A spraying drone stands on two bent-tube landing frames, tied together at the rear by a straight cross brace. This part is one of two facing halves that join the brace to a leg.

- Leg: 26 mm tube, running on past the joint both ways. It is bent at both ends, so nothing can be threaded over it.
- Brace: 22 mm tube, its axis meeting the leg's at 81.9° to the leg's upper part. It ends 17 mm short of the leg's axis.
- The halves meet on the plane that holds both axes.
- No holes may be drilled in either tube.
- Load: each leg carries 390 N standing, at a foot 82 mm outside its upper bend. The brace lies 246 mm below that bend, so it is pulled with up to 390 × 82 / 246 = 130 N, and several times that in a hard landing.
- Mud, fertiliser and daily washing.
- 2,000 a year.

Since the leg can't be threaded, the joint has to close from the side. Each half is a shell, moulded in glass-filled nylon, which fertiliser doesn't corrode. Parted on the plane of both axes, it leaves its mould without slides.

The shell grips 92 mm of the leg and reaches 56 mm along the brace, so it holds about 39 mm of that tube. The wall is 3.5 mm round both.

Friction has to hold the tubes, so each half stops 0.4 mm short of the middle plane. The 0.8 mm gap lets four M4 bolts squeeze the tubes before the halves can touch. Two bolts sit outside the leg, and two in a web that fills the corners between leg and brace. The web also keeps the angle stiff when a landing tries to spread the legs.

CAD program (CadQuery, mm):

```python
"""Rear tee a."""

import math
import cadquery as cq

DRAFT = 1.5
LEG_D = 26
LEG_TOP, LEG_KNEE, TRACK = (251, 216), 489, 666
SKID_Y = (-346, -190, -134, 297, 358, 540)       # toe, foot, raised middle, foot, heel
BRACE_D = 22
TEE_D, TEE_GAP, TEE_EAR, TEE_SCREWS = 33, 0.4, 4.5, [(21, 32), (21, -32), (-24, 25), (-24, -19)]


def tee_form():
    """Half of the clamp between a leg (along z) and a brace (toward -x)."""
    foot = cq.Vector(TRACK / 2, SKID_Y[-1], LEG_D / 2)
    knee = cq.Vector(LEG_TOP[0], LEG_TOP[1], LEG_KNEE)
    rise = -(knee - foot).normalized().x
    branch = cq.Plane(origin=(0, 0, 0), xDir=(0, 1, 0), normal=(-math.sqrt(1 - rise ** 2), 0, rise))
    tilt = -math.degrees(math.acos(rise))

    leg_body = (
        cq.Workplane("XZ")
        .polyline([(0, -46), (14, -46), (TEE_D / 2, -43), (TEE_D / 2, 43), (14, 46), (0, 46)])
        .close()
        .revolve(360, (0, 0), (0, 1))
    )
    brace_body = (
        cq.Workplane("XZ")
        .polyline([(0, 0), (14.5, 0), (14.5, 53), (12, 56), (0, 56)])
        .close()
        .revolve(360, (0, 0), (0, 1))
        .rotate((0, 0, 0), (0, 1, 0), tilt)
    )

    ear_outline = (
        cq.Sketch()
        .polygon([(0, -40), (-16, -38), (-48, -6), (-46, 20), (-16, 40), (0, 40), (0, -40)])
        .vertices("not >X")
        .fillet(4)
    )
    ear = cq.Workplane("XZ").placeSketch(ear_outline).extrude(-TEE_EAR, taper=3)
    skin = leg_body.union(brace_body).union(ear)

    for x, z in TEE_SCREWS[:2]:
        lug_outline = cq.Sketch().rect(x - 2, 14).vertices().fillet(5)
        lug = (
            cq.Workplane("XZ", origin=((x + 14) / 2, 0, z))
            .placeSketch(lug_outline)
            .extrude(-TEE_EAR, taper=3)
        )
        skin = skin.union(lug)

    half = cq.Workplane("XY").box(110, 30 - TEE_GAP, 120, centered=False).translate((-70, TEE_GAP, -60))
    skin = skin.intersect(half)

    leg_bore = cq.Workplane("XY").circle(LEG_D / 2).extrude(50, both=True)
    brace_bore = cq.Workplane(branch).circle(BRACE_D / 2).extrude(60)
    tee = skin.cut(leg_bore).cut(brace_bore)

    for x, z in TEE_SCREWS:
        tip = 2.4 - TEE_EAR * math.tan(math.radians(DRAFT))
        screw = cq.Solid.makeCone(2.4, tip, TEE_EAR, cq.Vector(x, 0, z), cq.Vector(0, 1, 0))
        tee = tee.cut(cq.Workplane(obj=screw))
    return tee


result = tee_form()
```
